Where two links of a robot arm meet, there is a groove 13 mm wide between two painted barrels of 80 mm diameter. At three of the five places, one side is a neck of only 77 mm instead. The groove's floor is 75.5 mm across and carries six countersunk screws, with their heads just below the surface. Cover the groove, so that daily wiping doesn't wash disinfectant into the screws and the arm looks closed.

At some of these places one barrel turns against the floor, at up to 180°/s, so the cover must not drag on it. The outside may stand up to 1 mm above the barrels. Service staff take the cover off to reach the screws and put the same one back. It has to come down onto the floor from the 80 mm barrel, as the joint is already closed and screwed by then. A cover that can't be opened must be on the barrel before the links are joined. One robot has five such grooves: 500 a year.

The cover has to stretch over an 80 mm barrel and shrink back onto 75.5 mm, again and again. That calls for an elastic ring without a joint or fastener. Silicone stands the disinfectant and keeps its stretch.

The band is simply a slice of silicone tube, 80 mm outside and 74 mm inside. On the groove's floor its bore is stretched by 1.5 mm, or 2%, which holds it in place and presses it over the screw heads. Going over the barrel takes about 8%, which fingers can manage. As the ring has no joint, it is slipped onto the barrel before the links are joined, and rolled down over the screws afterwards. For service it is rolled back onto the barrel. Once fitted, the 3 mm wall stands about 0.7 mm above the barrels. Over a 77 mm neck it stands about 2.2 mm, as the neck itself lies 1.5 mm lower than the barrel.

It is cut 12 mm long, so 0.5 mm stays free at each side and the turning barrel doesn't rub. Slicing tube to length needs no mould.

CAD program (build123d, mm):

```python
"""Small gap band. It is drawn where it sits on the joint's axis, at z = -57.5 to -45.5; the groove runs from -58 to -45, where the turning barrel begins."""

import math
from types import SimpleNamespace
from build123d import *

GAP = 0.5


def around(circle, count, z=0, start=0, up=True):
    """Places on a bolt circle. Screws and drills go in along each place's -z."""
    return [Rot(0, 0, start + 360 * k / count) * Pos(circle / 2, 0, z) * Rot(0 if up else 180, 0, 0) for k in range(count)]


def radial(diameter, count, z=0, start=0):
    """Places round a cylinder, for screws that point at its axis."""
    return [Rot(0, 0, start + 360 * k / count) * Pos(diameter / 2, 0, z) * Rot(0, 90, 0) for k in range(count)]


def frame(origin, x, z):
    return Location(Plane(origin, x_dir=x, z_dir=z))


DECK = 800
ARM_X, ARM_Y, SHOULDER_OVER_DECK, SHOULDER_OVER_MOUNT = 82, 300, 73, 152
UPPER_ARM, FOREARM, TOOL_LENGTH = 425, 395, 100
POSE = (4, 29.5, 92, -30, -13, -2)  # J1 to J6, from the upright arm
RING_WALL = 2.5
CAP_SPIGOT = 1.5
BAND_STRETCH = 1.5
BOARD_T, SUPPORT_T, UPPER_STANDOFF, ENCODER_RING_T, ENCODER_HEAD_T, RING_NUT_T = 1.6, 2, 5, 3, 3, 2
ENCODER_SHIM = (6, 3, 1)  # DIN 988, 0 to 2 thick in steps of 0.1: chosen by depth gauge, it sets the output encoder's gap to 0.5 +-0.1
WAVE_WASHER_T, BEARING_LIP, SHAFT_FLAT, PLATE_SUNK, OUTPUT_PILOT_H = 0.8, 1.4, 1, 2, 3
PIN_Z = 4
STANDOFF_START, TUBE_SOCKET_ANGLE, MOTOR_ANGLE, SIGNAL_ANGLES = 60, 120, 210, (275, 85, 328)  # the last: brake, rotor encoder, output encoder
MOTOR_SOCKET = (5, 12, 8)
BUS_D = 2.5
WIRE_BEND = 3.3


def joint_size(**sizes):
    """Works the stack of a module out from its lengths, from the output face to the cap."""
    j = SimpleNamespace(**sizes)
    j.offset = j.branch - j.face
    j.cup_floor = j.face + j.spigot_length
    j.output = j.cup_floor + j.cup_floor_t
    j.reducer_rear = j.output + j.reducer_length
    j.seal_z = j.reducer_rear + GAP
    j.front_bearing = j.seal_z + j.seal[1] + GAP
    j.front_top = j.front_bearing + j.bearing[2]
    j.motor_z = j.front_top - (j.bearing_boss[1] if j.bearing_boss else 0)  # on a boss, the front bearing reaches into the winding
    j.stack_z = j.motor_z + GAP + j.winding
    j.plate_z = j.stack_z + j.stack + j.winding + GAP
    j.plate_top = j.plate_z + j.plate_t
    j.rear_floor = j.plate_z + PLATE_SUNK
    j.rear_bearing = j.plate_top - BEARING_LIP - WAVE_WASHER_T - j.bearing[2]
    j.brake_top = j.plate_top + j.brake[1]
    j.rotor_nut_z = j.brake_top + GAP + ENCODER_RING_T
    j.shaft_top = j.rotor_nut_z + RING_NUT_T
    j.shaft_tip = j.output + OUTPUT_PILOT_H + GAP
    j.board_z = j.plate_top + j.standoff
    j.board_top = j.board_z + BOARD_T
    j.support_z = j.board_top + UPPER_STANDOFF + ENCODER_SHIM[2]
    j.output_ring_z = j.support_z - ENCODER_HEAD_T - GAP - ENCODER_RING_T
    j.tube_nut_z = j.support_z + SUPPORT_T
    j.tube_bearing_z = j.tube_nut_z - j.tube_bearing[2]
    j.tube_top = j.tube_nut_z + RING_NUT_T
    j.ring_bore = j.barrel - 2 * RING_WALL
    j.cup_d = j.ring_bore + GAP
    j.head_d = j.cup_d - 2 * j.head_sunk  # the joint screws bear close to the spigot, so that they are sheared and not bent
    j.cap_seat = j.top - CAP_SPIGOT
    j.nose_d = j.bearing[0] - 1
    j.tip_d = j.nose_d - 2 * SHAFT_FLAT
    j.tube_nut_d = j.tube[0] + 2.8
    j.tube_bore = j.tube[0] - 2 * j.tube[1]
    j.spigot = Pos(j.branch, 0, 0) * Rot(0, 90, 0)  # the branch's face, z outward
    j.radial_start = 180 / j.screws
    j.spigot_holes = radial(j.spigot_d, j.screws, j.spigot_length / 2, j.radial_start)
    j.pin_hole = radial(j.spigot_d, 1, PIN_Z)[0]
    j.reducer_holes = around(j.reducer_circle, j.bolts, j.reducer_seat, 180 / j.bolts, up=False)
    j.output_holes = around(j.output_circle, j.bolts, j.output, up=False)
    j.output_dowel = around(j.output_circle, 1, j.output, 180 / j.bolts, up=False)
    j.plate_holes = around(j.plate_circle, 4, j.plate_z, 45)
    j.cap_holes = around(j.cap_circle, 4, j.cap_seat, 45)
    j.brake_holes = around(j.brake_circle, 3, j.plate_top)
    j.standoff_holes = around(j.standoff_circle, 3, j.plate_top, STANDOFF_START)
    j.lead_hole = around(2 * j.motor_lead_r, 1, j.plate_top, MOTOR_ANGLE)
    j.rotor_head_holes = [Rot(0, 0, a) * Pos(j.brake_circle / 2, 0, j.brake_top) for a in (42, 78)]
    j.output_head_holes = around((j.output_head_d + j.tube_bearing[1] + 1) / 2, 2, j.support_z, 30)
    j.way_x = math.sqrt(((j.rear_bore - j.way_d) / 2 - 0.1) ** 2 - j.way_y**2)
    j.cable_ways = [Pos(j.way_x, side * j.way_y, j.rear_floor) for side in (1, -1)]
    edge, deep = j.board_d / 2, j.harness_socket[0]
    over = lambda angle, r: Rot(0, 0, angle) * Pos(r, 0, j.board_top)  # every socket is on top of the board; the leads from below rise in notches of its rim
    j.harness_mouth = j.harness_rise - WIRE_BEND * BUS_D  # the plug of the incoming harness goes in from the side
    j.harness_sockets = [over(0, j.harness_mouth - deep / 2), over(TUBE_SOCKET_ANGLE, edge - deep / 2 - 2)]
    j.motor_socket = [over(MOTOR_ANGLE, edge - MOTOR_SOCKET[0] / 2 - 2)]
    j.signal_sockets = [over(angle, r) for angle, r in zip(SIGNAL_ANGLES, (edge - 6.5, edge - 6.5, j.output_head_d / 2 + 12))]
    j.stud = j.board_m + 2
    j.tie_r = j.output_head_d / 2 + 4.5
    j.tie = Rot(0, 0, TUBE_SOCKET_ANGLE) * Pos(j.tie_r, 0, j.support_z + SUPPORT_T)
    j.harness_foot = Vector(edge - deep / 2 - 2, 0, j.board_top + j.harness_socket[2])  # from its plug the harness rises through the tie to its bend over the tube
    j.harness_bend = Vector(-0.1 * j.tube[0], 0, j.cap_roof + GAP)
    return j


LARGE = joint_size(
    name="Large", barrel=116, top=64, end=-59, face=-74, branch_d=112, branch=64, blend=6,
    cap_top=84, cap_edge=79, dish_d=94, dish=2.5, cap_circle=104, cap_screw=(3, 20), cap_counterbore=6, cap_grip=14,
    cap_bore=96, cap_roof=79, spigot_d=80, spigot_length=13, spigot_bore=58, screws=8, radial_screw=(4, 12), head_sunk=11, bolts=12, cup_floor_t=5,
    pocket_d=34, pocket_z=11, pocket_x=44, way_d=9, way_y=6, rear_bore=106, boss_d=7.2, corner_r=5.5, bearing_boss=(46, 2),
    # The reducer's 87 Nm are rated at 2000 rpm. Slow work may average 140 Nm, which the motor holds for good: 2 Nm x 100 x 0.7.
    # The level arm asks 109 Nm of J2 with the head, and 135 Nm with 5 kg in its place.
    reducer="high-torque long-cup strain wave reducer size 25 100:1, 87 Nm rated, 140 average, 204 peak, hollow, with input bearing and crossed-roller output bearing", rated=87, peak=204,
    reducer_length=46, reducer_seat=-28, reducer_flange=(107, 10), reducer_d=85, flexspline_d=63, wave_length=12,
    reducer_circle=96, reducer_screw=(4, 20), output_circle=48, output_screw=(5, 12), output_pilot=28, dowel=(4, 8),
    bearing=(25, 37, 7), bearing_name="BEARING 6805", ring_split=28.8, seal=(32, 4), shaft_bore=19, shoulder_d=28, lip_d=31,
    tube=(17, 1.5), tube_grip=0.05, tube_bearing=(17, 23, 4), tube_bearing_name="6703",
    motor="frameless BLDC motor 80 x 34, 48 V 620 W, 2 Nm (6 peak), 3000 rpm", stator_d=80, stator_bore=49, stack=24, winding=5, motor_lead_r=36.5,
    plate_d=96, plate_t=6, plate_circle=88, plate_screw=(3, 12),
    brake=(64, 14), brake_name="spring-applied friction brake 24 V 9 W, 2 Nm", brake_circle=56, brake_screw=(3, 20),
    standoff=20, standoff_circle=84, board_m=3, board_d=94, rotor_ring_d=44, output_ring_d=30, output_head_d=36,
    wire_d=2.4, lanes=(-2.6, 0, 2.6), motor_lead_d=2, lead_hole_d=6, harness_rise=43.75, motor_notch=234,
    harness_socket=(7, 20, 8), harness_pins=((-7, 2.4), (-2.2, 2.4), (2, 0.9), (4.5, 0.9), (7, 0.9)), harness_amps=(35, 60),
    board_loads=(13, 21, 64),  # A to the motor, A to the joints beyond (all that the supply gives), ohms of the brake
    grams=dict(fixed=950, output=400, wave=150, stator=610, rotor=170, brake=240, disc=30, washer=1.2))
SMALL = joint_size(
    name="Small", barrel=80, top=41, end=-45, face=-58, branch_d=77, branch=44, blend=4,
    cap_top=59, cap_edge=55.5, dish_d=64, dish=1.5, cap_circle=70, cap_screw=(2.5, 16), cap_counterbore=5, cap_grip=11,
    cap_bore=63, cap_roof=55, spigot_d=64, spigot_length=12.5, spigot_bore=46, screws=6, radial_screw=(4, 12), head_sunk=0, bolts=8, cup_floor_t=3.5,
    pocket_d=24, pocket_z=1, pocket_x=28.5, way_d=7, way_y=4.5, rear_bore=72, boss_d=6.4, corner_r=4.5, bearing_boss=None,
    # A short-cup unit, as the 79 mm case of the long-cup one is too large for this barrel. The level wrist asks 14 Nm of J4; the drive limits its current to the peak.
    reducer="short-cup strain wave reducer size 17 100:1, 16 Nm rated, 27 average, 37 peak, hollow, with input bearing and crossed-roller output bearing", rated=16, peak=37,
    reducer_length=27, reducer_seat=-24, reducer_flange=(73, 7), reducer_d=60, flexspline_d=43, wave_length=9,
    reducer_circle=66, reducer_screw=(3, 12), output_circle=34, output_screw=(4, 10), output_pilot=20, dowel=(3, 6),
    bearing=(17, 26, 5), bearing_name="BEARING 6803", ring_split=19.9, seal=(22, 3), shaft_bore=12, shoulder_d=19.5, lip_d=22,
    tube=(10, 1), tube_grip=0.04, tube_bearing=(10, 15, 4), tube_bearing_name="6700",
    motor="frameless BLDC motor 52 x 19, 48 V 120 W, 0.38 Nm (1.1 peak), 3000 rpm", stator_d=52, stator_bore=32, stack=12, winding=3.5, motor_lead_r=25.5,
    plate_d=63, plate_t=5, plate_circle=58, plate_screw=(2.5, 10),
    brake=(44, 12), brake_name="spring-applied friction brake 24 V 3 W, 0.35 Nm", brake_circle=37, brake_screw=(2, 16),
    standoff=18, standoff_circle=55, board_m=2.5, board_d=62, rotor_ring_d=29, output_ring_d=20, output_head_d=24,
    wire_d=1.6, lanes=(-2.1, -0.4, 1.8), motor_lead_d=1.4, lead_hole_d=4.5, harness_rise=29.25, motor_notch=237,
    harness_socket=(6, 15, 8), harness_pins=((-5.4, 1.8), (-1.8, 1.8), (1, 0.7), (2.6, 0.7), (4.2, 0.7), (5.8, 0.7)), harness_amps=(15, 30),
    board_loads=(2.5, 5, 192),
    grams=dict(fixed=340, output=130, wave=55, stator=150, rotor=40, brake=95, disc=12, washer=0.5))
BASE_HEIGHT = SHOULDER_OVER_MOUNT + LARGE.face
FLANGE_LENGTH = TOOL_LENGTH + SMALL.face
MOUNT = DECK + SHOULDER_OVER_DECK - SHOULDER_OVER_MOUNT
BASE = Pos(ARM_X, ARM_Y, MOUNT)
SHOULDER = BASE * Pos(0, 0, SHOULDER_OVER_MOUNT) * Rot(0, 0, POSE[0])
UPPER = SHOULDER * Rot(0, POSE[1], 0) * Pos(0, -LARGE.offset, 0)
FORE = UPPER * Pos(0, LARGE.offset, UPPER_ARM) * Rot(0, POSE[2], 0)
WRIST_1 = FORE * Pos(0, -SMALL.offset, FOREARM) * Rot(0, POSE[3], 0)
WRIST_2 = WRIST_1 * Pos(0, 0, SMALL.offset) * Rot(0, 0, POSE[4])
LARGE.at = [SHOULDER * Rot(0, 0, -90), UPPER * frame((0, 0, 0), (0, 0, 1), (0, -1, 0)), UPPER * frame((0, 0, UPPER_ARM), (0, 0, -1), (0, -1, 0))]
SMALL.at = [FORE * frame((0, 0, FOREARM), (0, 0, -1), (0, 1, 0)), WRIST_1 * frame((0, 0, 0), (0, 1, 0), (0, 0, -1)), WRIST_2 * frame((0, 0, 0), (0, 0, -1), (-1, 0, 0))]
TOOL = SMALL.at[2] * Pos(0, 0, -TOOL_LENGTH) * Rot(0, 0, 180 + POSE[5])
ELBOW_IN = frame((0, -LARGE.branch, 0), (0, 0, 1), (0, -1, 0))
LARGE.out = [spigot * Pos(0, 0, -LARGE.face) for spigot in (BASE * Pos(0, 0, BASE_HEIGHT), LARGE.at[0] * LARGE.spigot, FORE * ELBOW_IN)]
SMALL.out = [spigot * Pos(0, 0, -SMALL.face) for spigot in (SMALL.at[1] * SMALL.spigot, SMALL.at[2] * SMALL.spigot, TOOL * Pos(0, 0, FLANGE_LENGTH))]


def disc(diameter, z0, z1, mode=Mode.ADD):
    with Locations((0, 0, z0)):
        Cylinder(diameter / 2, z1 - z0, align=(Align.CENTER, Align.CENTER, Align.MIN), mode=mode)


def ring(outside, bore, z0, z1):
    with BuildPart() as part:
        disc(outside, z0, z1)
        disc(bore, z0, z1, Mode.SUBTRACT)
    return part.part


j = SMALL

result = ring(j.barrel, j.cup_d - BAND_STRETCH, j.face + GAP, j.end - GAP)
```
